Holds a miniature X-ray source by its neck, so that a nurse can fit and remove it without tools. Measured from the source's axis and the underside of its body:
- source: 1.62 kg, body 110 x 70 with round ends and 150 high, standing on the seat, its length along the holder's plate from -75 to +35; neck 30 across and 13 long, pointing down
- below the neck an applicator ring 42 across comes up to -13 and mustn't touch the seat
- holder: a flat plate 10 thick whose face lies 38 to the side of the axis; three M4 screws come through it at height -6, at -40, -12 and +16 along the plate
- a 10 N nudge may act 173 below the body

Wiped with disinfectant; it should not glare under theatre lamps. One for each of 60 stands a year.

Between the body and the applicator there are only 13 mm, so the seat is a plate 12 thick, which leaves 1 mm of air over the ring. It is milled from 6061 and anodised black against glare.

A 30.1 bore takes the neck. Two M5 threads for thumb screws run into it at right angles, one from the end and one from the side away from the holder, so both heads are free to the fingers. Together they push the neck against the opposite wall, always to the same place. The edges lie 38 from the axis, which gives each screw 23 mm of thread and still lets a 30 mm one reach the neck.

The nudge and the source's own weight, when it lies level, make about 3 N m at the seat. Three M4 threads, 12 deep in the edge and spread over 56 mm, carry that into the holder. The spread doesn't help when the load acts towards the holder or away from it: the seat then tips over the upper or lower edge of the face that meets the holder, and the screws have a lever of only half its thickness, 6 mm. There 3 N m pulls with 500 N on the three, or about 170 N each, and an M4 bears well over 2 kN. The two outer corners are rounded at 34: the one by the end screw follows the source's body, and the other only matches it.

The part in FreeCAD (millimetres):

```python
"""Source seat. y is up: the underside of the source's body lies at y = -43, and its axis at x = 20, z = -80; the holder is on the +z side."""

import FreeCAD as App
import Part
from FreeCAD import Vector

PITCH_OF = {3: 0.5, 4: 0.7, 5: 0.8, 6: 1, 8: 1.25, 10: 1.5, 12: 1.75}
CORE_OF = {3: 2.5, 4: 3.3, 5: 4.2, 6: 5, 8: 6.8, 10: 8.5, 12: 10.2}
LEAD_IN = 0.5
HOLDER_Z = (-32, -42)
SEAT_Y = (-55, -43)
SEAT_X = (-32, 50)
SEAT_SCREWS = (-20, 8, 36)
SOURCE_Z = -80
PROBE_X = 20
NOSE = (30, 22)


def hole(shape, places, d, depth):
    for point, way in places:
        shape = shape.cut(Part.makeCylinder(d / 2, depth, point, -way))
    return shape


def seat(shape, places, d, depth):
    """A bore with a lead-in."""
    shape = hole(shape, places, d, depth)
    for point, way in places:
        shape = shape.cut(Part.makeCone(d / 2 + LEAD_IN, d / 2, LEAD_IN, point, -way))
    return shape


def tapped(shape, places, d, depth, through=False):
    shape = hole(shape, places, d, depth)
    if not through:
        shape = hole(shape, places, CORE_OF[d], depth + 2 * PITCH_OF[d])
    return shape


def rounded(corners, y, height):
    """A plate upwards from y, on a polygon of (x, z) or (x, z, corner radius)."""
    points = [Vector(c[0], y, c[1]) for c in corners]
    plate = Part.Face(Part.makePolygon(points + points[:1])).extrude(Vector(0, height, 0))
    for corner in corners:
        if len(corner) > 2:
            middle = Vector(corner[0], y + height / 2, corner[1])
            edges = [e for e in plate.Edges if e.CenterOfMass.distanceToPoint(middle) < 0.01]
            plate = plate.makeFillet(corner[2], edges)
    return plate


SEAT_R = HOLDER_Z[1] - SOURCE_Z
MIDDLE_Y = sum(SEAT_Y) / 2
THUMB_AT = [(Vector(PROBE_X + SEAT_R * x, MIDDLE_Y, SOURCE_Z + SEAT_R * z), Vector(x, 0, z)) for x, z in ((1, 0), (0, -1))]

part = rounded([
    (SEAT_X[0], HOLDER_Z[1]),
    (SEAT_X[1], HOLDER_Z[1]),
    (PROBE_X + SEAT_R, HOLDER_Z[1] - 14, 10),
    (PROBE_X + SEAT_R, SOURCE_Z - SEAT_R, SEAT_R - 4),
    (SEAT_X[0], SOURCE_Z - SEAT_R, SEAT_R - 4),
], SEAT_Y[0], SEAT_Y[1] - SEAT_Y[0])
part = seat(part, [(Vector(PROBE_X, SEAT_Y[1], SOURCE_Z), Vector(0, 1, 0))], NOSE[0] + 0.1, SEAT_Y[1] - SEAT_Y[0])
part = tapped(part, [(Vector(x, MIDDLE_Y, HOLDER_Z[1]), Vector(0, 0, 1)) for x in SEAT_SCREWS], 4, 12)
part = tapped(part, THUMB_AT, 5, SEAT_R - 12, True)

result = part.removeSplitter()
Part.show(result)
```
